Design a rail that carries one side of a sliding shelf and can be moved to another height by hand. It hangs on two uprights, 435 mm apart between centres, whose faces lie in one plane. Each has slots 12 mm long and 3.4 mm high through a 2 mm web, at 30 mm vertical pitch, with 10 mm free behind. The facing uprights are 501 mm away. The shelf is 495 mm wide, 515 mm deep and 12 mm high at its edges, and puts 159 N on each rail. Users draw it out by 250 mm under load, and it must not tip or lift the rail. The air is dry and clean; 4,000 rails are made a year.

An extruded 6063-T6 channel guides the shelf above and below. It is 515 mm long, 16 mm high and 11 mm wide, with 1.5 mm walls. The 13 mm inside leaves 1 mm above the shelf, and the upper flange keeps a drawn shelf from tipping.

The extrusion carries a hook along its whole back, which is milled away except for two tabs 7.5 mm wide. A rail is held rolled up by 55°, its tabs enter the slots, and it is rolled down. The fingers then stand behind the webs and the rail's back bears on the uprights, so load seats it harder.

With the shelf 250 mm out, its load acts 32.5 mm ahead of the front slot. The rear tab is lifted by 159 x 32.5/435 = 12 N. Each tab therefore has a 3 mm high heel, which leaves only 0.4 mm of play in the slot.

CAD program (OpenSCAD, mm):

```openscad
// Rail.

$fn = 96;

TIP_R = 0.5;
UPRIGHT_D = 12;
UPRIGHT_WEB = 2;
UPRIGHT_PITCH = 435;
SLOT_H = 3.4;
RAIL_W = 11;
RAIL_H = 16;
RAIL_T = 1.5;
HOOK_W = 7.5;  // its finger rises behind the upright's web
HOOK_L = 5;
HOOK_ANGLE = 55;
HOOK_PLAY = 0.4;  // its heel fills the slot, so that a drawn shelf can't lift the rail
HEEL_BACK = 0.6;
HOOK_PIVOT = [-UPRIGHT_WEB / 2, RAIL_T];  // the rail rolls in about this point
SHELF_D = 515;
eps = 0.01;

// The points of an arc of radius r that rounds corner p between its neighbours a and b.
function rounded_corner(a, p, b, r) =
    let (
        u = (p - a) / norm(p - a),
        v = (b - p) / norm(b - p),
        heading = atan2(u.y, u.x),
        turn = atan2(u.x * v.y - u.y * v.x, u * v),
        side = sign(turn),
        start = p - r * tan(abs(turn) / 2) * u,
        centre = start + side * r * [-sin(heading), cos(heading)],
        steps = ceil($fn * abs(turn) / 360)
    )
    r == 0 ? [p] : [
        for (i = [0:steps])
            let (h = heading + turn * i / steps)
            centre + side * r * [sin(h), -cos(h)]
    ];

// Each corner is [x, y, radius].
module rounded_polygon(corners) {
    n = len(corners);
    xy = [for (c = corners) [c.x, c.y]];
    polygon([
        for (i = [0:n - 1])
            each rounded_corner(xy[(i + n - 1) % n], xy[i], xy[(i + 1) % n], corners[i][2])
    ]);
}

// A channel with a hook along its back; the origin is the front edge of the slot's floor.
module rail_section() {
    t = RAIL_T;
    low = RAIL_T - RAIL_H;
    heel = SLOT_H - HOOK_PLAY;
    slope = HOOK_ANGLE;
    px = HOOK_PIVOT.x;
    py = HOOK_PIVOT.y;
    tip_x = px - HOOK_L * cos(slope);
    tip_y = py + HOOK_L * sin(slope);
    rounded_polygon([
        [0, 0, 0],
        [0, low, t + TIP_R],
        [RAIL_W, low, TIP_R],
        [RAIL_W, low + t, TIP_R],
        [t, low + t, TIP_R],
        [t, 0, TIP_R],
        [RAIL_W, 0, TIP_R],
        [RAIL_W, t, TIP_R],
        [-HEEL_BACK, t, TIP_R],
        [-HEEL_BACK, heel, TIP_R],
        [px - (heel - py) / tan(slope), heel, TIP_R],
        [tip_x, tip_y, TIP_R],
        [tip_x - t * sin(slope), tip_y - t * cos(slope), TIP_R],
        [px - t * tan(slope / 2), 0, t]
    ]);
}

module rail() {
    difference() {
        linear_extrude(SHELF_D, center = true)
            rail_section();
        // clear the back, except for a hook at each upright
        translate([-UPRIGHT_D, 0, 0])
            rotate([90, 0, 90])
                linear_extrude(UPRIGHT_D)
                    difference() {
                        square([RAIL_H, SHELF_D + 2 * eps], center = true);
                        for (z = [-UPRIGHT_PITCH / 2, UPRIGHT_PITCH / 2])
                            translate([0, z])
                                square([RAIL_H + 2 * eps, HOOK_W], center = true);
                    }
    }
}

rail();
```
